Under the lower end of a robot's lifting arm goes a piece that carries the hand. The same piece should serve two kinds of hand.

Datum: the middle of the arm's sawn end, its two lips left out, x across its depth, y across its width, z up. The arm is an aluminium profile, x = -15 to 15 and y = ±50, with a lip along each side that reaches on to x = 25, and with M6 threads in its end at x = 0, y = -42, -18 and 42. One hand hangs between two 8 mm side plates, whose inner faces must be at x = ±30. The other hangs on a single bracket at x = 30. All have 6.6 mm holes at y = -30, 0 and 30, z = -10.

The heavier hand with its load weighs about 14 kg, with its centre 320 mm below the arm, and is jerked along y at 10 m/s². It must stay light. 600 a year.

The jerk gives 14 × 10 × 0.32 = 45 N m. Spread over screws 84 mm apart that is little more than half a kilonewton, so a solid aluminium plate is strong enough and keeps the arm's end light.

It is 6061-T6 flat bar, milled to 60 x 102 x 20 mm. The width of 60 mm sets the distance between the side plates. The length covers the arm's end with 1 mm to spare at each side. The 20 mm thickness puts the side threads in the middle of the edge, with 7 mm of metal above and below an M6.

Three M6 screws go up into the arm. Their heads are sunk 6.5 mm, so nothing stands out below, where the hand moves. Both long edges have three M6 threads, 14 mm deep, and end well before the sunk heads in the middle. With threads on both edges, one piece suits either hand. It is tumbled and anodised.

CAD program (CadQuery, mm):

```python
"""Arm foot."""

import cadquery as cq

M = 6
PITCH, DRILL, CLEAR, COUNTERBORE = 1, 5, 6.6, 11
ARM_RAIL_Y = -18
ARM_WIDTH = 100
FINAL_PORTS = (-42, ARM_RAIL_Y, 42)
ARM_FOOT, ARM_FOOT_SCREWS = (60, 20), (-30, 0, 30)


def tapped(m, depth):
    """Blind thread along x, with the tap drill running on to its point."""
    r, end = DRILL / 2, depth + 3 * PITCH
    return (
        cq.Workplane("XY")
        .polyline([(0, 0), (0, m / 2), (depth, m / 2), (depth, r), (end, r), (end + 0.6 * r, 0)])
        .close()
        .revolve(360, (0, 0), (1, 0))
    )


width, thick = ARM_FOOT
part = (
    cq.Workplane("XY")
    .box(width, ARM_WIDTH + 2, thick, centered=(True, True, False))
    .translate((0, 0, -thick))
    .edges("|Z")
    .fillet(3)
    .copyWorkplane(cq.Workplane("YX", origin=(0, 0, -thick)))
    .pushPoints([(y, 0) for y in FINAL_PORTS])
    .cboreHole(CLEAR, COUNTERBORE, M + 0.5)
)
for y in ARM_FOOT_SCREWS:
    screw = tapped(M, 14).translate((-width / 2, y, -thick / 2))
    part = part.cut(screw).cut(screw.mirror("YZ"))

result = part
```
